At the tail of a driverless truck this bracket holds a welded-on tray, 124 mm wide and 84 deep, with a 0.6 kg safety scanner; the tray's underside rests 177 mm above the floor and is pitched 5° down to the rear. The truck's flat tail plate offers four M8 threads, 92 mm either side of the middle at heights of 82 and 158 mm. Four screw heads, 17.5 mm across, stand proud of the plate 52 mm either side at heights of 77 and 125, sensor ports begin at 189 and the plate ends at 50; someone may step on the tray with 1,000 N, and 100 brackets are needed a year.

The scanner's pitch must survive a boot, and the bracket has to lie flat on a plate that already has screw heads in the middle. I cut it from 10 mm S235 by laser, with no bends, so nothing can spring open.

It is an upside-down U. Its legs start 69 mm from the middle, 8 mm clear of the screw heads, and the crossbar's lower edge at 146 mm passes 12 above them. The top edge at 177 mm carries the tray and stays 12 under the sensor ports. It is cut square, so the pitched tray touches only its rear edge and gapes 0.9 mm at the truck's side. A jig must hold the 5° while the tray is welded along both edges, and the bead on the truck's side is ground flush, so that the bracket still lies flat.

With 1,000 N at the tray's middle, about 37 mm from the plate's centre, the bending is 37 N m. Over the tray's 124 mm that is 18 MPa, and the crossbar takes half of it to each leg as twist, about 22 MPa. The 9 mm holes give the M8 screws some room to level the tray.

The part in build123d (millimetres):

```python
"""Tail bracket."""

import math
from build123d import *

SIDES = (-1, 1)
CUT = Mode.SUBTRACT
CLEAR = {3: 3.4, 4: 4.5, 5: 5.5, 6: 6.6, 8: 9, 10: 11, 12: 13.5, 16: 17.5}
TAIL_BOLTS = [(s * 92, z) for s in SIDES for z in (82, 158)]
TAIL_TOP = 177
TAIL_T = 10


def run_of(corners, closed):
    """Lines and arcs through corners; a corner (u, v, r) is rounded."""
    points, ends, arcs = [Vector(*c[:2]) for c in corners], [], []
    for k, (corner, p) in enumerate(zip(corners, points)):
        if len(corner) < 3 or not corner[2]:
            ends.append((p, p))
            arcs.append([])
            continue
        a, b = (points[k - 1] - p).normalized(), (points[(k + 1) % len(points)] - p).normalized()
        half = math.radians(a.get_angle(b)) / 2
        back, middle = corner[2] / math.tan(half), corner[2] / math.sin(half) - corner[2]
        ends.append((p + a * back, p + b * back))
        arcs.append([Edge.make_three_point_arc(p + a * back, p + (a + b).normalized() * middle, p + b * back)])
    edges = []
    for k in range(len(points) - (not closed)):
        start, end = ends[k][1], ends[(k + 1) % len(points)][0]
        edges += arcs[k] + ([Edge.make_line(start, end)] if (end - start).length > 1e-6 else [])
    return edges


def outline(*corners, mode=Mode.ADD):
    add(Face(Wire(run_of(corners, True))), mode=mode)


def symmetric(*corners, mode=Mode.ADD):
    """An outline from its right half."""
    outline(*corners, *((-c[0], *c[1:]) for c in reversed(corners)), mode=mode)


def holes(d, *points):
    with Locations(*points):
        Circle(d / 2, mode=CUT)


with BuildPart() as bracket:
    with BuildSketch(Plane.XZ):
        symmetric((69, 146, 8), (69, 55, 4), (111, 55, 8), (111, TAIL_TOP, 10))
        holes(CLEAR[8], *TAIL_BOLTS)
    extrude(amount=TAIL_T)

result = bracket.part
```
